The moving end of an energy chain has to be held behind a gantry's vertical column and travel with it.

- Datum: the column plate's back y = 0 (y rearward), its middle x = 0, and the chain end's underside z = 0.
- Column plate: 58 mm wide, with two M4 threads at x = ±12, z = -35.5. Its upper edge is at z = -23.5.
- Chain end: 50 wide, lying on y = 50 to 100. It is fixed by two M4 screws with nuts, at (-13.2, 85) and (-24.2, 65).
- A ring terminal for the column's earth wire needs an M4 hole at (8, 24).
- A cable tray below has its front wall at y = 37, up to z = -49.5.
- Load: the chain's share with its cables, about 10 N; accelerations up to 10 m/s² along x.
- Indoors, 200 a year.

A face to screw to and a shelf to stand on, at right angles: that is one bend in a strip. I cut it from stainless 304 by laser and bend it on the brake.

The strip is 58 mm wide, the same as the column plate. The shelf reaches 102 mm, so the whole width of the chain lies on it. The leg goes down 47 mm, which leaves 11.5 below the screws and ends above the tray's wall.

Stiffness sets the thickness, as the shelf has no gusset. At 3 mm, 10 N in the chain's middle at 75 mm bends it 10 × 75³ / (3 × 193,000 × 130) = 0.06 mm. The leg bends too: its 35.5 mm above the screws tilt the shelf, which lowers that point by another 10 × 75² × 35.5 / (193,000 × 130) = 0.08 mm. Together that is 0.14 mm, still little for a chain.

The chain uses two holes on a diagonal, which hold it against turning. The earth wire has its own hole in the shelf, so nobody has to loosen it with the chain. The corners are rounded by 4 mm and the piece is tumbled.

CAD program (CadQuery, mm):

```python
"""Y chain bracket. Its leg lies against the back of the column plate (ADAPTER), on y = 0, and the chain on z = 0."""

import math
import cadquery as cq

BOTH = (-1, 1)
CLEARANCE = 4.5  # for M4
X_TOP = 72
Y_TOP, Y_AT = 72, 104
FOOT_THICK = 14
BEAM_HIGH = 108
Y_START = -326
Z_TOP = 263  # of the Z profile
ADAPTER_HALF = 29
ADAPTER_BRACKET = (13, 12 + 1 - 1)
SHEET, BRACKET_SHEET = 1.5, 3  # inside bend radius: one thickness
Y_TRAY_MIDDLE = 3
BRACKET_CORNER = 4
CHAIN_PITCH, CHAIN_RADIUS, CHAIN_LINKS = 32.5, 45, 27
CHAIN_FIXED, CHAIN_BEND, CHAIN_ACROSS = -320, 424, 0
CHAIN_END_HOLES = ((24, 35), 10)
LEG, REACH, EARTH = 47, 102, (8, 24)

BEAM_UNDER = X_TOP + FOOT_THICK


def chain_pins(bend):
    """The pins from the fixed end on, (along, up), when the chain bends about a middle so far along its tray."""
    r = CHAIN_RADIUS

    def track(s):
        turn = min(max(s - bend, 0) / r, math.pi)
        return min(s, bend) + r * math.sin(turn) - max(s - bend - math.pi * r, 0), r - r * math.cos(turn)

    pins, s = [(0, 0)], 0
    for _ in range(CHAIN_LINKS):
        low, high = s, s + 2 * CHAIN_PITCH
        for _ in range(36):
            s = (low + high) / 2
            low, high = (s, high) if math.dist(track(s), pins[-1]) < CHAIN_PITCH else (low, s)
        pins.append(track(s))
    return pins


Y_SHELF = BEAM_UNDER + BEAM_HIGH + SHEET + 2 * CHAIN_RADIUS  # over the bases' underside
Y_END_PIN = CHAIN_FIXED + chain_pins(CHAIN_BEND)[-1][0] - Y_START - Y_AT

adapter_holes = [(s * ADAPTER_BRACKET[1], Z_TOP - ADAPTER_BRACKET[0] - Y_SHELF) for s in BOTH]
# The diagonal pair of an end link's four holes, from its pin
chain_holes = [(Y_END_PIN - x, Y_TOP + Y_TRAY_MIDDLE + CHAIN_ACROSS - s * CHAIN_END_HOLES[1])
               for x, s in zip(CHAIN_END_HOLES[0], BOTH)]

bracket = (
    cq.Workplane("YZ")
    .polyline([(REACH, 0), (0, 0), (0, -LEG), (BRACKET_SHEET, -LEG),
               (BRACKET_SHEET, -BRACKET_SHEET), (REACH, -BRACKET_SHEET)])
    .close()
    .extrude(ADAPTER_HALF, both=True)
)
bracket = bracket.edges(cq.selectors.NearestToPointSelector((0, 0, 0))).fillet(2 * BRACKET_SHEET)
bracket = bracket.edges(
    cq.selectors.NearestToPointSelector((0, BRACKET_SHEET, -BRACKET_SHEET))
).fillet(BRACKET_SHEET)
bracket = bracket.edges("(|Z and >Y) or (|Y and <Z)").fillet(BRACKET_CORNER)

leg_holes = cq.Workplane("XZ").pushPoints(adapter_holes).circle(CLEARANCE / 2).extrude(-BRACKET_SHEET)
shelf_holes = cq.Workplane("XY").pushPoints([EARTH, *chain_holes]).circle(CLEARANCE / 2).extrude(-BRACKET_SHEET)

result = bracket.cut(leg_holes).cut(shelf_holes)
```
